A rocker on the robot's left side joins a drive wheel to a front castor; please design its arm. 200 a year, indoors.

Datum: body centre on the ground, X forward, Y left, Z up.
- Pivot sleeve, 32 across: X 160, Z 75.
- Drive axle: X -38, Z 62.5. The gearbox face lies at Y 164. A bearing housing, 72 across with a 50 pilot, sits on the other side, and four M5 on a 60 circle pass through at 45 degrees.
- Spring, 45 across: stands at X 70, Y 210 on a seat at Z 60, held by M4, and presses down with 430 N.
- Castor plate: underside at Z 158, from X 195 forward. The castor's wheel, 125 across and 32 wide, trails its swivel at X 305, Y 203 by 38. It sweeps a radius of 102 at axle height, Z 62.5, which narrows to 41 at its top, Z 125.
- Chassis floor: Z 180. It must stop the arm when the wheel end has risen 6 degrees.

The wheel, at Y 222, brings 550 N upward and 330 N sideways.

Everything but the spring lies in one upright plane, so the arm is a laser-cut plate of S235 between Y 164 and 174. The spring's pad is bent out of its lower edge with a 12 mm inside radius. That saves a welded shelf under a load that never stops. The pad is 56 long and reaches to Y 235, past the spring's rim.

Sideways force sets the thickness. At X 108, 10 mm ahead of the pad, 330 N x 146 mm bends a section 62 deep and 10 thick: 48,200 / (62 x 10² / 6) = 47 MPa. At 6 mm it would be 130, before twist is added.

Ahead of the pivot a neck climbs to the castor plate, curved to stay outside the wheel's sweep. Behind it, a horn 16 wide rises to Z 166. Its corner meets the floor plate at 6 degrees, so the stop costs no extra part.

The bores are 50.3 and 32.3, so housing and sleeve slip in.

The model, in build123d:

```python
"""Left bogie arm."""

import math
from functools import cache
from build123d import *

SIDES = (-1, 1)  # right, left
CLEAR = {3: 3.4, 4: 4.5, 5: 5.5, 6: 6.6, 8: 9.0, 10: 11.0, 12: 13.0}
WHEEL_D = 125
AXLE_Z = WHEEL_D / 2
DRIVE_X = -38
CASTOR_H = 158
FLOOR_Z = 180
BOGIE_T, BOGIE_R, BOGIE_Y, BOGIE_TOP = 10, 12, 164, 134
BOGIE_SWING, HORN_X, HORN_W = (-3.5, 6), 20, 16  # the wheel drops 12 and rises 21, until the castor plate or the horn meets the floor plate
NECK_X, NECK_KNEE = (195, 265), (215, 108)  # the neck climbs clear of the space that the castor's round wheel sweeps
PIVOT_X, PIVOT_Y, PIVOT_Z = 160, BOGIE_Y + BOGIE_T / 2, 75
PIVOT_BOSS_D = 32
SPRING_X = 70
SPRING_Y = 210
SPRING_Z = 60
SPRING_PAD = 56
SPRING_D = 45
PILOT_D = 50
HOUSING_D = 72
HOUSING_PCD = 60
UP = (Align.CENTER, Align.CENTER, Align.MIN)
CUT = Mode.SUBTRACT


def level(z):
    return Plane.XY.offset(z)


def circle_of(pcd, count=4, start=45):
    return [(pcd / 2 * math.cos(a), pcd / 2 * math.sin(a)) for a in (math.radians(start + 360 * k / count) for k in range(count))]


def shifted(points, by):
    return [(x + by[0], y + by[1]) for x, y in points]


def outline(points, radius=0):
    """A polygon with rounded corners; a point's third number is its own radius."""
    turn = sum(a[0] * b[1] - a[1] * b[0] for a, b in zip(points, [*points[1:], points[0]]))
    with BuildSketch(mode=Mode.PRIVATE) as sketch:
        Polygon(*[p[:2] for p in (points if turn > 0 else points[::-1])], align=None)
        for x, y, *own in points:
            if r := (own or [radius])[0]:
                fillet(sketch.vertices().sort_by_distance((x, y, 0))[0], r)
    return sketch.sketch


def folded(points, t, radius):
    """The section of a sheet of thickness t, folded along a middle line with an inside radius."""
    line = [Vector(p) for p in points]
    ways = [(b - a).normalized() for a, b in zip(line, line[1:])]
    faces = []
    for side in SIDES:
        faces.append([])
        for p, a, b in zip(line, [ways[0], *ways], [*ways, ways[-1]]):
            q = p + Vector(0, 0, side * t / 2).cross(a + b) / (1 + a.dot(b))
            turn = side * a.cross(b).Z
            faces[-1].append((q.X, q.Y, 0 if abs(turn) < 1e-6 else radius if turn > 0 else radius + t))
    return outline(faces[0] + faces[1][::-1])


def pad(plane, sketch, amount, mode=Mode.ADD):
    """Extrudes a sketch from a plane."""
    extrude(plane * sketch, amount, dir=plane.z_dir, mode=mode)


def pegs(plane, points, d, length, mode=Mode.ADD):
    """Cylinders that rise from a plane, or sink into it if the length is negative."""
    with Locations(plane.offset(min(length, 0))), Locations(*points):
        Cylinder(d / 2, abs(length), align=UP, mode=mode)


def holes(plane, points, d, depth):
    pegs(plane, points, d, -depth, CUT)


SPRINGS = [(SPRING_X, s * SPRING_Y) for s in SIDES]


def horn_top(x, swing):
    """The height of a horn whose corner at x meets the floor plate at the end of the swing."""
    return PIVOT_Z + (FLOOR_Z - PIVOT_Z + (x - PIVOT_X) * math.sin(math.radians(swing))) / math.cos(math.radians(swing))


@cache
def make_left_bogie_arm():
    """A rocker, with the drive behind its pin, a neck for the castor plate ahead of it, and the spring's pad bent out of its lower edge."""
    (back, front), up = NECK_X, horn_top(HORN_X, BOGIE_SWING[1])
    start, end, knee = SPRING_X - SPRING_PAD / 2, SPRING_X + SPRING_PAD / 2, SPRING_Z + BOGIE_R
    web, z = Plane.XZ.offset(-BOGIE_Y - BOGIE_T), SPRING_Z - BOGIE_T / 2
    with BuildPart() as arm:
        with BuildSketch(web):
            add(outline([(DRIVE_X + 24, AXLE_Z - 28), (start - 10, knee, 15), (end + 10, knee, 15), (PIVOT_X - 10, PIVOT_Z - 23), (PIVOT_X + 22, PIVOT_Z - 12),
                         (*NECK_KNEE, 60), (front, CASTOR_H - 18, 10), (front, CASTOR_H), (back, CASTOR_H), (back - 12, BOGIE_TOP, 12),
                         (HORN_X + HORN_W + 6, BOGIE_TOP, 12), (HORN_X + HORN_W, up), (HORN_X, up), (HORN_X - 6, BOGIE_TOP, 30), (DRIVE_X - 19, AXLE_Z + 33)]))
            with Locations((DRIVE_X, AXLE_Z)):
                Circle(HOUSING_D / 2 + 3)
            with Locations((PIVOT_X, PIVOT_Z)):
                Circle(PIVOT_BOSS_D / 2 + 10)
        extrude(amount=BOGIE_T)
        pad(Plane.YZ.offset(start), folded([(PIVOT_Y, knee + 5), (PIVOT_Y, z), (SPRING_Y + SPRING_D / 2 + 2.5, z)], BOGIE_T, BOGIE_R), SPRING_PAD)
        fillet(arm.edges().filter_by(Axis.Z).group_by(Axis.Y)[-1], 16)
        holes(level(SPRING_Z), SPRINGS[1:], 4, BOGIE_T)
        pegs(web, [(DRIVE_X, AXLE_Z)], PILOT_D + 0.3, BOGIE_T, CUT)
        pegs(web, [(PIVOT_X, PIVOT_Z)], PIVOT_BOSS_D + 0.3, BOGIE_T, CUT)
        pegs(web, shifted(circle_of(HOUSING_PCD), (DRIVE_X, AXLE_Z)), CLEAR[5], BOGIE_T, CUT)
    return arm.part


result = make_left_bogie_arm()
```
